- Purpose: hold three battery packs down on their plugs, under the lid of an aircraft's battery box.
- Datum: the lid's underside.
- The pack tops are level, 5 mm below the datum. Together they cover about 100 x 100 mm.
- The box is 108 x 106 mm inside.
- The lid is flat sheet with a 36 x 7 mm slot, which must be closed against rain.
- The packs weigh 1.5 kg together, and engine vibration tries to lift them off the plugs.
- Pack heights differ a little, and all three must be held.
- The part has to come away with the lid when packs are changed.
- Petrol vapour is possible. One per aircraft, 60 a year.

A gap of 5 mm with small differences in height calls for something soft that is thicker than the gap. I take 7 mm closed-cell foam. The lid squeezes it by 2 mm, a little under a third, so a pack that is slightly low is still pressed down.

Separate pads over each pack would hold as well, but they would leave the ends of the lid's slot open, over the gaps between the packs. One sheet of 108 x 106 mm covers all three packs and the slot, and closed cells keep the rain from soaking through. The foam is nitrile, which bears petrol.

It is cut from sheet with 3 mm corners and needs no holes. Glued to the lid, it comes off with it and can't be left out after a battery change.

CAD program (FreeCAD, mm):

```python
"""Battery pad, drawn unsqueezed. Its lower face, toward the packs, is at z = 0; the lid's underside is at z = 7."""

import FreeCAD as App
import Part
from FreeCAD import Vector

SHEET_T = 2
TRAY_W = 15
TRAY_Y = 62.5
BOX_L = 112
BOX_W = 2 * TRAY_Y - TRAY_W
BATTERY_FOAM = 7  # the lid squeezes it by 2 onto the packs; it shuts the lid's slot


def pad(length, width, t):
    box = Part.makeBox(length, width, t, Vector(-length / 2, -width / 2, 0))
    corners = [e for e in box.Edges if abs(e.CenterOfMass.z - t / 2) < 0.01]
    return box.makeFillet(3, corners)


result = pad(BOX_L - 2 * SHEET_T, BOX_W - 2 * SHEET_T, BATTERY_FOAM)
Part.show(result)
```
